- Guides a vertical tow pin that slides 50 mm up and down at 25 mm/s, many times a shift, in a dusty hall.
- The pin is hardened and chromed, about 24.97 finished.
- Each pin has one of these at either end of a steel housing with a 30 bore; the two seat faces are 84 apart.
- At the upper end the seat lies in a 35 counterbore, 8 deep, whose outer 5 mm belong to a wiper.
- Side load on the pin: 2 kN, acting 37 above the upper seat face.
- The same piece should serve both ends. Four per vehicle, so 400 a year.

A hard pin that slides slowly under side load suits phosphor bronze, turned from bar in one flanged shape for both ends.

The shank is 22 long. With the 3 mm flange, the bearing centres stand 65 apart, and the upper bush takes 2,000 × 111.5/65 = 3.4 kN. Over 25 × 24 mm that is about 6 MPa, low for bronze.

The flange is 34 across, so it drops into the 35 counterbore and leaves the wiper its 5 mm. It also sets the depth when the bush is pressed in.

The shank is 30.05 for a press fit, with a 1 mm lead-in. Pressing closes the bore by about as much as the interference, so it is turned to 25.08 and ends near 25.03. That leaves about 0.06 of play. Small chamfers at both mouths keep the edges off the chrome.

The model, in FreeCAD:

```python
"""Guide bush."""

import FreeCAD as App
import Part
from FreeCAD import Vector

PRESS = 0.05
BUSH_PLAY = 0.08
PIN_D = 25
HOUSING_BORE = 30
GUIDE_FLANGE = (34, 3)
GUIDE_L = 22


def turned(profile):
    """A body of revolution about Z from corners (diameter, place along the axis)."""
    points = [Vector(d / 2, 0, z) for d, z in profile]
    face = Part.Face(Part.makePolygon(points + points[:1]))
    return face.revolve(Vector(0, 0, 0), Vector(0, 0, 1), 360)


def bush_profile(bore, outside, flange, length):
    """Flanged bush: the flange stands on z = 0, the shank points to -z and ends in a lead-in."""
    return [(bore + 1, -length), (outside - 0.6, -length), (outside + PRESS, 1 - length), (outside + PRESS, 0), (flange[0], 0), (flange[0], flange[1]),
            (bore + 1, flange[1]), (bore + BUSH_PLAY, flange[1] - 0.5), (bore + BUSH_PLAY, 0.5 - length)]


bush = turned(bush_profile(PIN_D, HOUSING_BORE, GUIDE_FLANGE, GUIDE_L))

result = bush
Part.show(result)
```
